Please design the lower cover of a splash-proof model servo. It closes the case, traps the control board and lets the lead out.

Measure downwards from the seam, where it meets a metal case of 21 x 40.5 mm. That case has a lip 1.4 mm deep, round-ended, 18.3 mm wide, with end centres 19.8 mm apart. A ring of 0.6 mm cord lies round the lip at the seam. The board has the same end centres, is 18.1 mm wide and 0.8 mm thick, and lies just under the lip. Its parts hang down 0.9 mm, or 1.3 mm in a middle strip of 8 x 32 mm.

Four 2 mm screws come from below at ±8.35 and ±18.1 mm, with heads 3.5 x 1.3 mm and a 0.5 mm rubber ring under each. At one short end a grommet's neck 6.7 mm wide reaches 3.05 mm down and must be squeezed. The cord runs across the neck's top. Just inside the wall the grommet has a flange 7.8 mm wide and 1 mm thick, which reaches 3.4 mm down and is rounded on the lip's end centre, to a width of 17 mm. Lip and board are notched to make room for the grommet, the board 8.6 mm wide.

We need 10,000 a year.

This is a shallow tray with many small steps, so I mould it in glass-filled nylon, with 1° of draft outside.

The board rests on a ledge 2.35 mm below the seam. Lip and ledge leave 0.95 mm for its 0.8 mm, so it is trapped without being clamped. The floor lies 1.05 mm under the board, and a well in the middle gives the taller parts 1.45 mm. Under the well the cover thickens into a foot 11 mm wide, which leaves 0.9 mm of floor there. The well's corners are rounded to only 0.7 mm, so that the corners of the 8 x 32 mm strip have the full 1.45 mm too. A radius of 1.5 mm would leave 1.07 mm under the board there, 0.23 mm too little for a part that hangs down 1.3 mm.

Round the lip a rebate 0.43 mm deep squeezes the 0.6 mm cord by 28 %. It is wider than the cord, so the rubber has somewhere to go. Corner recesses 1.3 mm deep sink the screw heads level with the foot, and a 2.8 mm counterbore above each head holds its ring.

The grommet's notch is 6.4 mm wide and 2.9 mm deep, which squeezes the rubber by 0.15 mm at each side and below.

The part in CadQuery (millimetres):

```python
"""Bottom case. Heights are measured up from the foot's underside, so the seam lies at 4.7; the grommet's end is +y."""

import cadquery as cq

CASE_W = 21
CASE_L = 40.5
CORNER_R = 1.3
LOW_SEAM_Z = 4.7
SCREW_X = 8.35
SCREW_Y = 18.1
SCREW_HEAD_H = 1.3
SCREW_HOLE_D = 2.2
LEAD_IN, FINE_CHAMFER = 0.3, 0.15
DRAFT = 1
LIP_W = 18.3
LIP_SPAN = 19.8  # between the centres of the round ends
LIP_PLAY = 0.1
LOW_LIP_Z = 3.3
GLAND_W = 0.85
GLAND_H = 0.43
SCREW_GLAND_D = 2.8
SCREW_GLAND_H = 0.6
MOTOR_BORE = 17
NOTCH_W = 6.4
NOTCH_LOW_Z = 1.8
FOOT_W = 11
FIELD_Z = 0.5  # underside beside the foot
FIELD_BEVEL = 1.2
RECESS, RECESS_R = 5, 2.5  # round each screw head
FLOOR_Z, FLOOR_W, FLOOR_R = 1.3, 16.4, 0.5
WELL_Z, WELL_W, WELL_L, WELL_R = 0.9, 8.8, 33, 0.7  # in the foot, for the board's taller parts; corners of radius 1.5 would meet them
BOARD_T = 0.8
BOARD_PLAY = 0.15
BOARD_NOTCH_W = 8.6
GROMMET_FLANGE_T = 1
BOARD_TOP_Z = LOW_LIP_Z - BOARD_PLAY
BOARD_Z = BOARD_TOP_Z - BOARD_T
SCREW_PLACES = [(sx * SCREW_X, sy * SCREW_Y) for sy in (-1, 1) for sx in (-1, 1)]


def level(z):
    return cq.Workplane("XY", origin=(0, 0, z))


def oval(width, z=0):
    """The round-ended outline of the lips, rooms and board."""
    return level(z).slot2D(LIP_SPAN + width, width, 90)


def bottom_case_skin():
    """The outside of the bottom case, with the recesses for the screw heads and their seals."""
    skin = (
        level(LOW_SEAM_Z)
        .placeSketch(cq.Sketch().rect(CASE_W, CASE_L).vertices().fillet(CORNER_R))
        .extrude(-LOW_SEAM_Z, taper=DRAFT)
        .faces("<Z or >Z")
        .edges()
        .chamfer(FINE_CHAMFER)
    )

    # The underside steps up beside the foot, and its long edges are bevelled
    field = (
        cq.Workplane("XZ")
        .polyline([
            (FOOT_W / 2 - LEAD_IN, 0),
            (FOOT_W / 2, LEAD_IN),
            (FOOT_W / 2, FIELD_Z),
            (CASE_W / 2 - FIELD_BEVEL, FIELD_Z),
            (CASE_W / 2, FIELD_Z + FIELD_BEVEL),
            (CASE_W / 2, 0),
        ])
        .close()
        .extrude(CASE_L / 2, both=True)
    )
    recesses = (
        level(0)
        .rarray(FOOT_W + CASE_W / 2, CASE_L, 2, 2)
        .box(CASE_W / 2, 2 * RECESS, SCREW_HEAD_H, centered=(True, True, False))
        .edges("|Z")
        .fillet(RECESS_R)
    )
    screw_glands = level(SCREW_HEAD_H).pushPoints(SCREW_PLACES).circle(SCREW_GLAND_D / 2).extrude(SCREW_GLAND_H)
    return skin.cut(field).cut(field.mirror("YZ")).cut(recesses).cut(screw_glands)


def bottom_case_room():
    """All that the mould's core forms inside the bottom case."""
    room = (
        oval(FLOOR_W, BOARD_Z)
        .extrude(FLOOR_Z - BOARD_Z, taper=DRAFT)
        .faces("<Z")
        .edges()
        .fillet(FLOOR_R)
    )
    well = (
        level(FLOOR_Z)
        .placeSketch(cq.Sketch().rect(WELL_W, WELL_L).vertices().fillet(WELL_R))
        .extrude(WELL_Z - FLOOR_Z, taper=30)
    )
    lip_room = oval(LIP_W + 2 * LIP_PLAY, LOW_SEAM_Z).extrude(BOARD_Z - LOW_SEAM_Z, taper=DRAFT / 2)
    gland = oval(LIP_W + 2 * GLAND_W, LOW_SEAM_Z).extrude(-GLAND_H)

    # Notch for the grommet's neck, and seat for its flange
    notch = level(NOTCH_LOW_Z).center(0, CASE_L / 2).rect(NOTCH_W, NOTCH_W).extrude(LOW_SEAM_Z - NOTCH_LOW_Z)
    seat = (
        oval(MOTOR_BORE, FLOOR_Z)
        .extrude(BOARD_Z - FLOOR_Z)
        .intersect(
            level(FLOOR_Z)
            .center(0, CASE_L / 2)
            .rect(BOARD_NOTCH_W, NOTCH_W + 2 * GROMMET_FLANGE_T)
            .extrude(BOARD_Z - FLOOR_Z)
        )
    )
    screw_holes = (
        level(LOW_SEAM_Z)
        .pushPoints(SCREW_PLACES)
        .circle(SCREW_HOLE_D / 2)
        .extrude(-(LOW_SEAM_Z - SCREW_HEAD_H - SCREW_GLAND_H))
    )
    return room.union(well).union(lip_room).union(gland).union(notch).union(seat).union(screw_holes)


skin, room = bottom_case_skin(), bottom_case_room()
result = skin.cut(room)
```
